- This valve spool connects a pump's servo cylinder to outlet pressure or to the drain.
- It slides in a honed 8 mm bore. Datum is the centre of the 4 mm servo hole. The bore runs from -12, where 350 bar enters, to +46. A 4 mm drain hole lies at +30.
- From +46 a 12 mm pilot chamber follows. A fixed seat with a 1.2 mm jet closes it at +72 and limits the lift to 4 mm.
- A spring of 11 mm outside and 7.8 mm inside diameter pushes it shut from that seat. It is 23 mm long at rest and gives 75 N as the servo opens.
- Pilot oil passes through the spool. At 1.2 L/min it must lose about 15 bar there.
- A remote valve may also draw oil from the pilot chamber, at any lift.
- Mineral oil, constant small movements, no pairing with the bore. 2,000 a year.

The spool must move on a difference of 15 bar: 50 mm² x 1.5 MPa = 75 N, just the spring's force. So it must not stick. I turn it from 100Cr6, harden it to 60 HRC and grind it to 7.98 mm, 0.02 mm under the bore. Three grooves round the guide even out the pressure that would push it sideways.

The 4 mm land lies from -3 to +1. At rest it leaves 1 mm of the servo hole open to the drain. After 1 mm of lift it just covers the hole, and at 4 mm it opens 3 mm to pressure. The guide is 13 mm long, up to the groove under the head, and 10 mm stays in the bore at full lift.

A 3 mm drilling ends in a 0.8 mm jet at the tip, which makes the 15 bar. Round it the 6 mm neck carries (50 - 7) mm² x 35 MPa / 21.2 mm² = 71 MPa.

The 11 mm head rests on the chamber floor. A plain flat head can seal there. The guide leaks to the drain, so the oil under such a head can lose its pressure, and the pilot chamber then holds the spool shut with up to (95 - 50) mm² x 35 MPa = 1,575 N on top of the spring. The 15 bar cannot lift that, and the pump would stay on stroke above its set pressure. So a groove 1 mm wide and 0.4 mm deep runs round the spool right under the head, and two slots 2 mm wide and 0.5 mm deep lead across the head's underside from that groove to the rim. Chamber oil then presses on both sides of the head, and only the spring holds the spool shut. The tail meets the seat at full lift, and a 2 mm cross hole then keeps the drilling open to the chamber.

The model, in build123d:

```python
"""Spool. Its land joins the servo to pressure or, along the neck, to the drain. The jet in its tip feeds the pilot chamber:
once that oil flows out, through the seat's jet or a remote valve, the drop across the spool's own jet lifts it."""

from math import radians, tan
from build123d import *

PLAY = 0.04  # running fits; the spool takes half of it off its diameter
SPOOL_D, SPOOL_LAND, SPOOL_LAP, SPOOL_LIFT, SPOOL_HEAD_D, SPOOL_HEAD_T = 8, 4, 1, 4, 11, 3
SPOOL_NECK_D, SPOOL_TAIL_D, SPOOL_HOLE, SPOOL_JET, SPOOL_GUIDE_Y = 6, 7, 3, 0.8, 32
BALANCE_GROOVES, BALANCE_PITCH, BALANCE_W, BALANCE_DEPTH = 3, 3, 0.6, 0.4  # they even out the pressure round the spool's guide
HEAD_GROOVE_W, HEAD_SLOT_W, HEAD_SLOT_DEPTH = 1, 2, 0.5  # they let chamber oil under the head, so that it cannot seal on the floor
CHAMBER_Y = 46
SEAT_FRONT_Y = 72
LEAD_L = 1  # 30 degree entry cones for seals and pistons
LEAD = LEAD_L * tan(radians(30))
POINT = 0.18
REAM_STOCK = 0.2
REAM_ROOM = 0.5
WAYS = {"+X": (1, 0, 0), "-X": (-1, 0, 0), "+Y": (0, 1, 0), "-Y": (0, -1, 0), "+Z": (0, 0, 1), "-Z": (0, 0, -1)}
SPOOL_R, SPOOL_TIP, SPOOL_END = (SPOOL_D - PLAY / 2) / 2, -SPOOL_LAND / 2 - SPOOL_LAP, SEAT_FRONT_Y - SPOOL_LIFT
SPOOL = [(SPOOL_R, SPOOL_TIP), (SPOOL_R, CHAMBER_Y), (SPOOL_HEAD_D / 2, CHAMBER_Y), (SPOOL_HEAD_D / 2, CHAMBER_Y + SPOOL_HEAD_T),
         (SPOOL_TAIL_D / 2, CHAMBER_Y + SPOOL_HEAD_T), (SPOOL_TAIL_D / 2, SPOOL_END)]
SPOOL_NECK = (SPOOL_NECK_D / 2, SPOOL_TIP + SPOOL_LAND, SPOOL_GUIDE_Y - SPOOL_TIP - SPOOL_LAND)
SPOOL_GROOVES = [(SPOOL_D / 2 - BALANCE_DEPTH, SPOOL_GUIDE_Y + (k + 1) * BALANCE_PITCH - BALANCE_W, BALANCE_W) for k in range(BALANCE_GROOVES)]
HEAD_GROOVE = (SPOOL_D / 2 - BALANCE_DEPTH, CHAMBER_Y - HEAD_GROOVE_W, HEAD_GROOVE_W)


def turned(outline, *grooves):
    """Solid of revolution about z under an outline."""
    points = [(0, outline[0][1]), *outline, (0, outline[-1][1]), (0, outline[0][1])]
    with BuildPart() as part:
        with BuildSketch(Plane.XZ):
            with BuildLine():
                for a, b in zip(points, points[1:]):
                    if len(b) == 3:
                        RadiusArc(a[:2], b[:2], -b[2])
                    elif a[:2] != b:
                        Line(a[:2], b)
            make_face()
            for root, z, width in grooves:
                with Locations((root, z)):
                    Rectangle(root, width, align=Align.MIN, mode=Mode.SUBTRACT)
        revolve(axis=Axis.Z)
    return part.part


class Drilling:
    """Holes: mouths, direction, drill, depth; tap is (diameter, pitch, depth), sink a counterbore (diameter, depth), lead an entry cone."""

    def __init__(self, name, mouths, way, d, depth, tap=None, sink=None, ream=False, lead=False):
        self.name, self.mouths, self.way, self.d, self.depth = name, mouths, way, d, depth
        self.tap, self.sink, self.ream, self.lead = tap, sink, ream, lead


def drilled(holes, point=POINT):
    """What the drills, taps and counterbores of these holes take away."""
    cuts = []
    for hole in holes:
        steps = [(s[0], s[-1]) for s in (hole.sink, hole.tap) if s] + [(hole.d, hole.depth)]
        if hole.ream:
            steps.append((hole.d - REAM_STOCK, hole.depth + REAM_ROOM))
        tops = [0] + [depth for _, depth in steps]
        outline = [(d / 2, z) for (d, depth), top in zip(steps, tops) for z in (top, depth)]
        if hole.lead:
            outline[:1] = [(outline[0][0] + LEAD, 0), (outline[0][0], LEAD_L)]
        tool = turned(outline + [(0, tops[-1] + point * steps[-1][0])])
        cuts += [Plane(mouth, z_dir=WAYS[hole.way]) * tool for mouth in hole.mouths]
    return cuts


SPOOL_WAY = Drilling("pilot feed", [(0, 0, SPOOL_END)], "-Z", SPOOL_HOLE, SPOOL_END - SPOOL_TIP - 3)
SPOOL_OUTLET = Drilling("cross hole", [(SPOOL_TAIL_D / 2, 0, SPOOL_END - 4)], "-X", 2, SPOOL_TAIL_D)

with BuildPart() as part:
    add(turned(SPOOL, SPOOL_NECK, *SPOOL_GROOVES, HEAD_GROOVE))
    with BuildSketch(Plane.XY.offset(CHAMBER_Y)):  # two slots, from the head's groove to its rim
        Rectangle(HEAD_SLOT_W, 2 * SPOOL_HEAD_D)
        Circle(HEAD_GROOVE[0], mode=Mode.SUBTRACT)
    extrude(amount=HEAD_SLOT_DEPTH, mode=Mode.SUBTRACT)
    add(drilled([SPOOL_WAY, SPOOL_OUTLET]), mode=Mode.SUBTRACT)
    Hole(SPOOL_JET / 2)

result = part.part
```
